- Job: the foot of a welded pedestal that carries a robot arm. It spreads the arm's load on a concrete floor and holds the pedestal down.
- Datum: the pedestal's upright axis.
- Above it: a square steel shell, 830 outside with 100 corner radii and an 8 wall, welded on all round.
- Below it: a workshop floor that takes M24 anchors. A socket must get at every nut from above, outside the shell.
- Inside the shell a coil of steel tube, 400 mean diameter, lies on the part round the axis.
- Load: an overturning moment of about 27 kN m in any direction when the arm stops hard.
- Wet floor with stone slurry.
- 60 a year.

The moment has to go from the shell's wall into anchors outside it. A flat plate does that, laser cut from S235, which welds readily to the shell and is painted with it.

Twelve 26 holes stand three to a side, 470 from the axis. That leaves 55 from wall to anchor, room for the weld and a socket. The plate is 1,060 square, so 60 remains outside the hole centres.

If only the three anchors of one side pull, each takes 27 / 0.94 / 3 = 9.6 kN. Over the 55 lever and a 280 wide strip, the 20 plate sees 6 × 9,600 × 55 / (280 × 20²) = 28 MPa. The thickness therefore serves stiffness more than strength.

The 300 opening in the middle stays inside the tube coil, which keeps a full seat. The corners have a 60 radius.

The model, in CadQuery:

```python
"""Pedestal sole."""

import cadquery as cq

SOLE, SOLE_T, ANCHOR, ANCHOR_PITCH = 1060, 20, 470, 280  # twelve M24 floor anchors
DECK_HOLE = 300
CLEAR = {3: 3.4, 4: 4.5, 5: 5.5, 6: 6.6, 8: 9, 10: 11, 12: 13.5, 16: 17.5, 20: 22, 24: 26}

anchors = [(s * ANCHOR, k * ANCHOR_PITCH)[::way] for way in (1, -1) for s in (1, -1) for k in (-1, 0, 1)]

result = (
    cq.Workplane("XY")
    .box(SOLE, SOLE, SOLE_T, centered=(True, True, False))
    .edges("|Z")
    .fillet(60)
    .faces(">Z")
    .workplane(origin=(0, 0, SOLE_T))
    .hole(DECK_HOLE)
    .pushPoints(anchors)
    .hole(CLEAR[24])
)
```
